Between a slewing ring and the welding table above it, one piece must carry the table high enough to clear the drive. Heights are from the top of the insulating ring that it stands on.

- Insulating ring: 540 mm bore, 8 mm deep.
- Table: a flat seat, 3 mm recessed, with a groove 6.5 mm deep whose outer wall is 540 mm.
- Sixteen M12 screws on a 585 mm circle pass from the table into the slewing ring. They are earthed and this piece is live, so keep 1.5 mm of air. Insulating bushes of 15.8 mm reach 1 mm below the table's seat.
- Inside, fixed screw heads reach 261.5 mm radius, 1 mm high.
- Outside, the pinion's washer comes in to 332 mm radius. A fixed guard further out is 39 mm high, and the table must pass at least 4 mm above it.
- Load: 6 t and a tipping moment of 18.3 kNm. 20 a year.

Height comes first. The body is 48 mm between its seats, which puts the table's underside at 45 mm, 6 mm above the guard.

The 530 mm bore passes the fixed screw heads with 3.5 mm to spare, and the 640 mm outside diameter stays 12 mm from the pinion's washer. Between them, the ring backs the whole screw circle. The moment adds at most 4 × 18.3 / (16 × 0.585) = 7.8 kN to a screw, so S355 is ample.

A spigot on each side, 539.8 mm in diameter, centres the ring below and the table above. They are 7 and 5 mm high, so neither bottoms in its recess.

The sixteen holes are 16 mm. That gives each M12 screw 2 mm of air and lets the bushes enter.

The blank is flame-cut from plate and milled on both sides, which makes the seats flat and the spigots true.

CAD program (FreeCAD, mm):

```python
"""Adapter ring. Z = 0 is the lower spigot's end, 7 mm below the top of the insulating ring."""

import math
import FreeCAD as App
import Part
from FreeCAD import Vector

LEAD = 1  # lead-in on the spigots


def polar(radius, angle):
    return radius * math.cos(math.radians(angle)), radius * math.sin(math.radians(angle))


def bolt_circle(diameter, count, first=0, centre=(0, 0)):
    return [(centre[0] + x, centre[1] + y) for x, y in (polar(diameter / 2, first + 360 * k / count) for k in range(count))]


RING_SCREWS = 16
GEAR_CIRCLE = 585
RING_OUTER_HOLES = bolt_circle(GEAR_CIRCLE, RING_SCREWS)
ADAPTER_D, ADAPTER_BORE, ADAPTER_T, ADAPTER_SPIGOT_D, ADAPTER_SPIGOTS, ADAPTER_PLAY = 640, 530, 60, 540, (7, 5), 0.2
SLEEVE_D = 16


def chamfered(profile):
    """The corners of a turned profile; a third number is the corner's chamfer."""
    points = []
    for k, (r, z, *chamfer_size) in enumerate(profile):
        for other in (profile[k - 1], profile[(k + 1) % len(profile)]) if chamfer_size else ():
            share = chamfer_size[0] / math.dist((r, z), other[:2])
            points.append((r + (other[0] - r) * share, z + (other[1] - z) * share))
        if not chamfer_size:
            points.append((r, z))
    return points


def half_section(profile):
    points = [Vector(r, 0, z) for r, z in chamfered(profile)]
    return Part.Face(Part.makePolygon(points + points[:1]))


ADAPTER_SPIGOT_R = (ADAPTER_SPIGOT_D - ADAPTER_PLAY) / 2
ADAPTER_PROFILE = [(ADAPTER_BORE / 2, 0), (ADAPTER_SPIGOT_R, 0, LEAD), (ADAPTER_SPIGOT_R, ADAPTER_SPIGOTS[0]), (ADAPTER_D / 2, ADAPTER_SPIGOTS[0]), (ADAPTER_D / 2, ADAPTER_T - ADAPTER_SPIGOTS[1]),
                   (ADAPTER_SPIGOT_R, ADAPTER_T - ADAPTER_SPIGOTS[1]), (ADAPTER_SPIGOT_R, ADAPTER_T, LEAD), (ADAPTER_BORE / 2, ADAPTER_T)]

part = half_section(ADAPTER_PROFILE).revolve(Vector(0, 0, 0), Vector(0, 0, 1), 360)
holes = [Part.makeCylinder(SLEEVE_D / 2, ADAPTER_T, Vector(x, y, 0)) for x, y in RING_OUTER_HOLES]

result = part.cut(holes)
Part.show(result)
```
